- A rubber grommet grips thirteen cables where they enter and leave a robot's turning base. This piece presses the grommet's flange down, so that cable pull doesn't draw it out.
- Datum: the grommet's centre.
- Grommet: flange 5 mm thick, 92 mm across, with an ear of 9 mm radius round each screw; its boss, 78 mm across, stands up through this piece.
- Threads: two M6 at ±54 mm, in walls of 6 and 8 mm; the screws are 18 mm long.
- The flange should be squeezed by about 15%.
- Cables are threaded in before the grommet is clamped.
- Surroundings: indoors, some oil mist.
- Two per robot, 800 a year.

A flat plate does this job, so I cut it by laser from 4 mm S235 and zinc plate it. There are no bends and no threads.

The outline repeats the grommet's flange: 92 mm wide and 126 mm over the ears, so rubber is pressed right out to its edge. The middle hole is 79 mm, 0.5 mm clear of the boss all round. Two 6.6 mm holes take the screws.

With the flange squeezed to 4.25 mm, the screws have 18 - 4 - 4.25 = 9.75 mm left, enough to fill either thread.

I keep the ring closed. A split one would be easier to fit but would open under load, and here the cables are threaded first anyway.

The weak place is midway between the screws, where the ring is only 6.5 mm wide. It will bow a little there and squeeze less, so the grip is to be tested with the full bundle.

The model, in CadQuery:

```python
"""Trunk clamp."""

from math import asin, cos, degrees, radians, sin
import cadquery as cq


def polar(r, angle):
    return r * cos(radians(angle)), r * sin(radians(angle))


CLEAR = {3: 3.4, 4: 4.5, 5: 5.5, 6: 6.6, 8: 9, 10: 11, 12: 13.5}
BIG_GROMMET = dict(d=76, flange=92, boss=78, ears=54)
GROMMET_EAR = 9
CLAMP_T = 4


def oval(g):
    """The outline of a grommet's flange."""
    middle, ears = g["flange"] / 2, g["ears"]
    angle = degrees(asin((middle - GROMMET_EAR) / ears))
    mx, my = polar(middle, angle)
    ex, ey = polar(GROMMET_EAR, angle)
    ey += ears
    return (
        cq.Workplane("XY")
        .moveTo(mx, -my)
        .threePointArc((middle, 0), (mx, my))
        .lineTo(ex, ey)
        .threePointArc((0, ears + GROMMET_EAR), (-ex, ey))
        .lineTo(-mx, my)
        .threePointArc((-middle, 0), (-mx, -my))
        .lineTo(-ex, -ey)
        .threePointArc((0, -ears - GROMMET_EAR), (ex, -ey))
        .close()
    )


g = BIG_GROMMET

plate = (
    oval(g)
    .pushPoints([(0, 0)])
    .circle((g["boss"] + 1) / 2)
    .pushPoints([(0, -g["ears"]), (0, g["ears"])])
    .circle(CLEAR[6] / 2)
    .extrude(CLAMP_T)
)

result = plate
```
